- Keeps a stack of 300 loose motor sheets at its pressed length of 150 mm, through winding, until resin bonds it.
- Three per motor, 15,000 a year.
- Lies in a notch along the stack's back: 4 mm wide, floor at radius 60 from the stack's axis, open at radius 62.6.
- A housing is later shrunk over that 62.6 radius, so nothing may stand out of the notch.
- At one end the stack meets a shoulder in the housing, and the bore beyond it has a radius of 61.5. Whatever stands out from that end face must stay inside this radius.
- Slots full of live winding end at radius 54, to either side of the notch. Stay outside that radius on the end faces.
- The stack is in a press when this part goes on, and both end faces can be reached.

The press already holds the stack to length, so the simplest clamp is a strip laid in the notch whose ends are folded over the end faces. No weld joins the sheets into a path for eddy currents.

DC01 is soft enough to fold tightly: the inside radius is 0.4 mm on 0.8 mm strip. It is sheared straight from narrow stock, and the stacking press does the folding.

The strip is 3.8 mm wide, for 0.2 mm of play in the notch. Its back lies between radius 60.4 and 61.2, 1.4 mm below the surface that the housing grips. The fold clears the bore beyond the housing's shoulder by only 0.3 mm, so the strip can't be made much thicker. The folded legs are 6 mm long overall and end at radius 55.2, outside the slots.

CAD program (CadQuery, mm):

```python
"""Cleat. Laid in straight; its ends are folded over while the stack is pressed to length."""

import cadquery as cq

STACK_L = 150
BACK_NOTCH_AT = 60
CLEAT_T, CLEAT_W, CLEAT_R, CLEAT_LEG = 0.8, 3.8, 0.4, 6

back, tip = BACK_NOTCH_AT + CLEAT_R, BACK_NOTCH_AT + CLEAT_R + CLEAT_T - CLEAT_LEG
cleat = (
    cq.Workplane("XZ")
    .moveTo(tip, -CLEAT_T)
    .lineTo(back - CLEAT_R, -CLEAT_T)
    .tangentArcPoint((back + CLEAT_T, CLEAT_R), relative=False)
    .lineTo(back + CLEAT_T, STACK_L - CLEAT_R)
    .tangentArcPoint((back - CLEAT_R, STACK_L + CLEAT_T), relative=False)
    .lineTo(tip, STACK_L + CLEAT_T)
    .lineTo(tip, STACK_L)
    .lineTo(back - CLEAT_R, STACK_L)
    .tangentArcPoint((back, STACK_L - CLEAT_R), relative=False)
    .lineTo(back, CLEAT_R)
    .tangentArcPoint((back - CLEAT_R, 0), relative=False)
    .lineTo(tip, 0)
    .close()
    .extrude(CLEAT_W / 2, both=True)
)

result = cleat
```
